At each front corner of an armoured robot a notch is left for a sensor. Its floor is missing.

Datum: the hull's vertical front corner edge. Heights are above the ground.
- The front armour below the notch ends at 602 mm. Its face stands 45 mm ahead of the hull, up to 5 mm inboard of the edge. From there it slants back to a point 30 mm outboard and 10 mm ahead.
- The side armour stands 30 mm outboard and ends at 600.5 mm. It is screwed on separately and must stay removable. It is hollow and open at the top under the notch, and openings behind it lead into the hull.
- The notch's inboard end slants from 80 mm inboard at the front face to 110 at the hull. Its rear end slants from 82 mm back at the side face to 110 at the hull.
- The sensor's guard hangs down to 638 mm.
- Rain, prying fingers, a hand leaning on it.
- Two a robot, six a year.

An L-shaped plate round the hull's corner closes the floor in one piece. It is 3 mm S235, laser-cut, and needs no fold. Its top at 605 mm leaves 33 mm under the sensor's guard.

It has to belong to one side only, because front and side armour come off separately. I weld it to the front armour, whose outline it follows exactly, slanted corner included. Over the side armour it just reaches out, 1.5 mm above it and 1.5 mm clear of the hull's side.

That free arm is about 100 mm long and 28 wide. A hand pressing on its end bends it by 1.5 mm at roughly 60 N, with about 140 MPa at the root, and then it rests on the armour below. So the gap also protects it from yielding.

Both slanted ends stop just short of the lines where the notch ends.

Left open, the 1.5 mm slot beside the arm, 106 mm long, would let water that runs down the hull's side into the hollow side armour and on into the hull. So I fill the gaps along the hull's side, over the side armour and at the arm's rear end with polyurethane sealant, once both armours are screwed on and before the sensor's guard is in the way. It stays elastic and carries part of a hand's push, so the arm bends less than the bare one reckoned above. It is cut through when either armour comes off, and renewed afterwards.

The model, in FreeCAD:

```python
"""Notch sill, left side. The brief's corner edge stands at x = 440, y = -600; +x is outboard, -y is ahead, and z = 0 is the ground."""

import FreeCAD as App
import Part
from FreeCAD import Vector

SHEET = 3
PANEL_PLAY = 1.5  # round the free arm; filled with polyurethane sealant once both armours are on
HULL_X = 440
HULL_FRONT = -600
FIELD_X = 470
FIELD_FRONT = -610
BLOCK_Y = -645
CORNER_X = 435
NOTCH_LOW, NOTCH_X, NOTCH_Y, NOTCH_WALL = 602, 360, -518, 110  # the notch for a corner lidar


def plate(level, points, t):
    """A flat plate, t thick, under the level."""
    corners = [Vector(x, y, level - t) for x, y in points]
    outline = Part.makePolygon(corners + corners[:1])
    return Part.Face(outline).extrude(Vector(0, 0, t))


SILL_TOP = NOTCH_LOW + SHEET

result = plate(SILL_TOP, [(NOTCH_X + 0.5, BLOCK_Y), (CORNER_X, BLOCK_Y), (FIELD_X, FIELD_FRONT), (FIELD_X, NOTCH_Y - 2), (HULL_X + PANEL_PLAY, HULL_FRONT + NOTCH_WALL - 3.5),
                          (HULL_X + PANEL_PLAY, HULL_FRONT), (HULL_X - NOTCH_WALL + 0.5, HULL_FRONT)], SHEET)
Part.show(result)
```
